A 3.6 kg robot vacuum reverses tail first onto this piece, up to 7 mm off centre, and must come to rest at its dock's contacts. Measured from the centre line, the dock's front face (y into the dock) and the floor, its wheels rest at y -14 on a plane 24 mm high there that falls 4° toward the room; the wheels are 70 mm across and 18 wide, centred at x ±118, a caster stands 123 mm ahead of the axle, and two lifted mop pads of 128 mm, centred 66 mm each side and 104 behind it, hang 8.5 mm over the wheels' plane. The dock offers two 8 mm pegs at x ±62, y 6, from 2.5 to 13 mm high, each on a lug 14 mm wide and 2.5 thick that lies on the floor and reaches from the wall behind it to y -1, a wall at y 19 in an opening about 369 mm wide, and a port block 72 mm wide that comes forward to y 0; floors may be wet, and 50,000 are needed a year.

The robot needs a climb, a flat parking plane and guidance. One ABS moulding gives all three, and everything draws straight up or down, so the mould needs no slides.

The front lip is 5 mm high. A 16° climb leads to the plane that carries wheels and caster. The skin is 2.5 mm thick and open below, on ten lengthwise ribs, two of them right under the wheels. Low bars give the tyres grip on wet plastic.

Kerbs 4 mm high run inside the wheels. Each is splayed by 7 mm at its mouth, to take up the robot's error. The pads reach these kerbs before the wheels climb, and a square end would stop them, so each kerb starts with a 10° slope. With the plane's 4° that makes 14°, less than the climb itself; how hard the pads drag is to be tested.

A 2 mm ridge ahead of each parked wheel keeps it from rolling out, and a 5 mm chock stands behind it. Two sockets drop over the dock's pegs, so the ramp lifts off.

The part in build123d (millimetres):

```python
"""Ramp."""

from math import radians, sqrt, tan
from build123d import *

DRAFT = 0.6
DOCK_WALL = 2.5
SIDES = (1, -1)                                         # the robot's left is +x


def both(*spots):
    """Each spot, and its mirror image on the other side."""
    return [(side * x, *rest) for x, *rest in spots for side in SIDES]


TRACK = 236
WHEEL_D = 70
WHEEL_W = 18
LINER_X = 183.5
BASE_TOP, BASE_FRONT = 20, 19
RAMP_FRONT, RAMP_X, RAMP_R, RAMP_LIP = -183, 197, 50, 5
CROWN_X, BROW_Y, RAMP_EDGE_Z = 130, -150, (7, 16)
TREAD_X, TREAD_PITCH, TREAD_RIBS = (106, 160), 9, 10
KERB_H, KERB_Y, KERB_FUNNEL, RIDGE_H, CHOCK_H, CHOCK_Y = 4, (-52, -12, 27), 7, 2, 5, 19.5      # y on the parked robot
KERB_W, KERB_ROOT, KERB_SLOPE = 2, -0.8, 10              # ahead of the funnel each kerb runs down into the ramp's face at this angle
PARKED_Y, PARKED_Z, PARKED_TILT = -14, 24, 4
RAMP_PEGS = both((62, 6))
ROBOT = Location((0, PARKED_Y, PARKED_Z), (PARKED_TILT, 0, 0))


def poly(*corners):
    """A closed outline through (x, y) corners; a third number rounds that corner."""
    face = Face(Wire.make_polygon([c[:2] for c in corners]))
    for x, y, r in (c for c in corners if len(c) > 2 and c[2] > 0):
        face = face.fillet_2d(r, [face.vertices().sort_by_distance((x, y, 0))[0]])
    return face if face.normal_at().Z > 0 else -face


def rect(x0, x1, y0, y1, r=0):
    return poly((x0, y0, r), (x1, y0, r), (x1, y1, r), (x0, y1, r))


def pad(face, z0, z1, draft=DRAFT, on=Plane.XY):
    """The outline extruded from z0 to z1, narrowing by the draft as it goes."""
    solid = Solid.extrude(face.moved(Pos(0, 0, z0)), (0, 0, z1 - z0))
    if draft:
        sides = [f for f in solid.faces() if abs(f.normal_at().Z) < 0.01]
        solid = solid.draft(sides, Plane((0, 0, z0), z_dir=(0, 0, z1 - z0)), draft)
    return solid.moved(on.location)


def pad_x(face, x0, x1, draft=0):
    """A (y, z) outline extruded across."""
    return pad(face, x0, x1, draft, Plane.YZ)


def block(x0, x1, y0, y1, z0, z1, r=0, draft=DRAFT):
    return pad(rect(x0, x1, y0, y1, r), z0, z1, draft)


def box(x0, x1, y0, y1, z0, z1, r=0):
    return block(x0, x1, y0, y1, z0, z1, r, 0)


def peg(x, y, z0, z1, d, draft=DRAFT, on=Plane.XY):
    """A round post, d across at z0."""
    start = Plane((x, y, z0), z_dir=(0, 0, z1 - z0))
    height = abs(z1 - z0)
    solid = Solid.make_cone(d / 2, d / 2 - height * tan(radians(draft)), height, start) if draft else Solid.make_cylinder(d / 2, height, start)
    return solid.moved(on.location)


def flipped(solid):
    return solid.mirror(Plane.YZ)


def pair(*solids):
    """Features on the left side, with their mirror images on the right."""
    return [*solids, *map(flipped, solids)]


def common(solid, *others):
    for other in others:
        solid = (solid & other).solids()[0]
    return solid


def cut(*solids):
    add(list(solids), mode=Mode.SUBTRACT)


def ramp_plan(inset=0):
    half = [(RAMP_X - inset, RAMP_FRONT + inset, RAMP_R - inset), (LINER_X - inset, BASE_FRONT - 0.3 - inset, 0)]
    notch = rect(-36.4 - inset, 36.4 + inset, -0.4 - inset, 40, 4)
    return poly(*half, *[(-x, y, r) for x, y, r in half[::-1]]).cut(notch).faces()[0]


def parked_floor(y):
    return PARKED_Z + (y - PARKED_Y) * tan(radians(PARKED_TILT))


def ramp_section(x, fall, above):
    """The ramp in side view: a short climb, a round brow, and the plane on which the robot parks; `fall` is 0 in the middle and 1 at the edge."""
    heights = [parked_floor(y) + fall * (edge - parked_floor(y)) for y, edge in zip((BROW_Y, BASE_FRONT), RAMP_EDGE_Z)]
    lip, brow, end = (Vector(x, y, z + above) for y, z in zip((RAMP_FRONT, BROW_Y, BASE_FRONT), (RAMP_LIP, *heights)))
    start, before, after = brow + (lip - brow) * 1.1, brow + (lip - brow) * 0.15, brow + (end - brow) * 0.03
    corners = [after, end, Vector(x, end.Y, -5), Vector(x, start.Y, -5), start, before]
    return Wire([*[Edge.make_line(a, b) for a, b in zip(corners, corners[1:])], Edge.make_bezier(before, brow, after)])


def under_ramp(above=0):
    """What lies under the ramp's face, whose shoulders curve down to its sides."""
    shoulder = Solid.make_loft([ramp_section(CROWN_X + (RAMP_X + 1 - CROWN_X) * u, u * u, above) for u in (0, 0.5, 1)])
    return Solid.extrude(Face(ramp_section(-CROWN_X, 0, above)), (2 * CROWN_X, 0, 0)).fuse(*pair(shoulder)).solids()[0]


outline = lambda inset: pad(ramp_plan(inset), 0, BASE_TOP + 10, 2)
bar = lambda x0, x1, y: box(x0, x1, RAMP_FRONT + y, RAMP_FRONT + y + 2, 3, BASE_TOP + 10)
with BuildPart() as ramp:
    add(common(outline(0), under_ramp()))
    sides = [f for f in ramp.faces() if 0.02 < f.normal_at().Z < 0.05 and f.center().Y < -20]
    fillet([e for f in sides for e in f.edges() if e.bounding_box().min.Z > 2 and e.center().Y < 0], 1.5)
    ribs = [block(x - 0.7, x + 0.7, RAMP_FRONT, BASE_FRONT, 0, 30, draft=-DRAFT) for x, in both((20,), (48,), (86,), (TRACK / 2,), (152,))]
    sockets = [peg(x, y, DOCK_WALL + 0.3, 30, 11.8, -DRAFT) for x, y in RAMP_PEGS]
    cut(common(outline(DOCK_WALL), under_ramp(-DOCK_WALL)).cut(*ribs, *sockets))
    cut(*[peg(x, y, 0, parked_floor(y) - 3, 8.3, 1) for x, y in RAMP_PEGS], *[box(x - 7.4, x + 7.4, y + 7, BASE_FRONT, 0, DOCK_WALL + 0.3) for x, y in RAMP_PEGS])
    # tread ribs: long ones for the tyres, short ones outside them, a patch for the caster
    rows = [13 + k * TREAD_PITCH for k in range(TREAD_RIBS)]
    bars = [*pair(*[bar(*TREAD_X, y) for y in rows], *[bar(TREAD_X[1] + 3, TREAD_X[1] + 16, y + 4) for y in rows[1:]]), *[bar(-16, 16, y) for y in range(4, 30, 6)]]
    add((under_ramp(0.6) & Compound(bars)).cut(under_ramp(-0.5)).solids())
    # kerbs that funnel the wheels in; the lifted mop pads slide up their sloping noses
    kerb, (mouth, throat_y, end) = TRACK / 2 - WHEEL_W / 2 - 0.5, KERB_Y
    nose = mouth - (KERB_H - KERB_ROOT) / tan(radians(KERB_SLOPE))
    face = [(kerb - KERB_FUNNEL * (throat_y - nose) / (throat_y - mouth), nose), (kerb, throat_y), (kerb, end)]
    over_nose = pad_x(poly((nose, KERB_ROOT), (mouth, KERB_H), (nose, KERB_H)), 0, RAMP_X).moved(ROBOT)
    add(pair(pad(poly(*face, *[(x - KERB_W, y) for x, y in face[::-1]]), KERB_ROOT, KERB_H, 1, Plane(ROBOT)).cut(over_nose).solid()))
    # each parked wheel leans on a ridge, and a chock stands behind it
    touch = -sqrt(RIDGE_H * (WHEEL_D - RIDGE_H)) - 0.05
    ridge = pad_x(poly((touch - 9, -0.8), (touch - 9, 0), (touch, RIDGE_H), (touch + 2, 0), (touch + 2, -0.8)), kerb - 0.5, kerb + 21).moved(ROBOT)
    add(pair(ridge, pad(rect(kerb - 0.5, kerb + 21, CHOCK_Y - 0.5, CHOCK_Y + 2.1), -0.8, CHOCK_H, 5, Plane(ROBOT))))

result = ramp.part
```
